Design the moving half of a hip hinge for a small indoor walking robot: six a robot, 60 a year, the same piece for every leg. From the pin's axis, the leg tube begins 9.5 mm out; it measures 6.35 mm outside and 4.75 mm in the bore. A 2 mm dowel enters the tube from below to set its angle. On middle legs the dowel sits at 12.5 mm, square to the hinge pin; on corner legs at 16.5 mm, parallel to it.

The fixed half is a tongue 2.7 mm thick with a round end of 3.175 mm radius. Behind it, 3.5 mm from the pin's axis, square shoulders lead to a round post of 6.35 mm. The steel pin, 2.5 × 6 mm, is pressed into the tongue from one side and must turn in this part. A corner leg tries to tip the hinge with 234 N mm, which puts 56 N on each side of the tongue. Corner legs swing 24 degrees each way; the front ones are toed forward, so their hinges bend up to about 45 degrees from straight.

Brass runs well on a greased steel pin, solders easily and cuts cleanly, so the fork is turned from bar, milled and nickel plated. Its body matches the tube's 6.35 mm.

The slot is 2.9 mm wide, 0.2 mm more than the tongue, with a floor 3.5 mm from the pin to clear the tongue's round end. Its mouth is flared for entry. The ears' ends are rounded to 3.175 mm about the pin, so they pass the post's shoulders 0.3 mm clear throughout the swing. The ears are reamed to 2.54 mm, so the pin turns in them.

One ear is countersunk to start the pin. The other has a flat 2.75 mm from the axis that rests on an anvil, so pressing doesn't bend it. This thins that ear to 1.3 mm, and 56 N over 2.54 × 1.3 mm is 17 MPa, light for brass.

The 4.65 × 10 mm spigot leaves a film for solder in the tube. It carries both cross holes, 2.02 mm in diameter, so one fork fits either kind of leg.

CAD program (FreeCAD, mm):

```python
"""Hip fork. The leg's half of the hinge; its spigot is dowelled and soldered into the tube. The pin slips through the ear at +x
and is pressed through the tongue until it bottoms in a recess of the anvil, on which the other ear lies with its flat."""

import FreeCAD as App
import Part
from FreeCAD import Vector

BREAK = 0.3  # lead-in chamfer
TUBE_D = 6.35
EAR_HOLE = 2.54
EAR_MOUTH = 3.3
SLOT_W = 2.9
KNUCKLE = 3.5
SLOT_MOUTH = 2.5  # the slot's lead-in begins so far from the pin
ANVIL_FLAT, ANVIL_FLAT_L = 2.75, 2.5  # on the ear that backs the tongue as the pin is pressed in
FORK_L, FORK_SPIGOT_D, FORK_SPIGOT_L = 9.5, 4.65, 10
DOWEL_HOLE = 2.02
MIDDLE_DOWEL, CORNER_DOWEL = 12.5, 16.5  # across the hip pin and parallel to it

r, spigot, end = TUBE_D / 2, FORK_SPIGOT_D / 2, FORK_L + FORK_SPIGOT_L
outline = Part.makePolygon([Vector(0, y, z) for y, z in (
    (0, -r), (0, end), (spigot - BREAK, end), (spigot, end - BREAK), (spigot, FORK_L), (r, FORK_L), (r, 0))])
ball = Part.Arc(Vector(0, r, 0), Vector(0, 0.6 * r, -0.8 * r), Vector(0, 0, -r)).toShape()
profile = Part.Face(Part.Wire(outline.Edges + [ball]))
p = profile.revolve(Vector(0, 0, 0), Vector(0, 0, 1), 360)

p = p.cut(Part.makeBox(SLOT_W, 2 * TUBE_D, 2 * TUBE_D, Vector(-SLOT_W / 2, -TUBE_D, KNUCKLE - 2 * TUBE_D)))

# lead-in for the tongue
apex = Vector(0, -TUBE_D, SLOT_W / 2 - SLOT_MOUTH)
left = Vector(-SLOT_W, -TUBE_D, -SLOT_W / 2 - SLOT_MOUTH)
right = Vector(SLOT_W, -TUBE_D, -SLOT_W / 2 - SLOT_MOUTH)
p = p.cut(Part.Face(Part.makePolygon([apex, left, right, apex])).extrude(Vector(0, 2 * TUBE_D, 0)))

p = p.cut(Part.makeBox(TUBE_D, 2 * TUBE_D, 2 * TUBE_D, Vector(-ANVIL_FLAT - TUBE_D, -TUBE_D, ANVIL_FLAT_L - 2 * TUBE_D)))

p = p.cut(Part.makeCylinder(EAR_HOLE / 2, 2 * TUBE_D, Vector(r, 0, 0), Vector(-1, 0, 0)))
p = p.cut(Part.makeCone(EAR_MOUTH / 2, 0, EAR_MOUTH / 2, Vector(r, 0, 0), Vector(-1, 0, 0)))

for z, axis in ((MIDDLE_DOWEL, Vector(0, 1, 0)), (CORNER_DOWEL, Vector(1, 0, 0))):
    p = p.cut(Part.makeCylinder(DOWEL_HOLE / 2, TUBE_D, Vector(0, 0, z) - axis * r, axis))

result = p.removeSplitter()
Part.show(result)
```
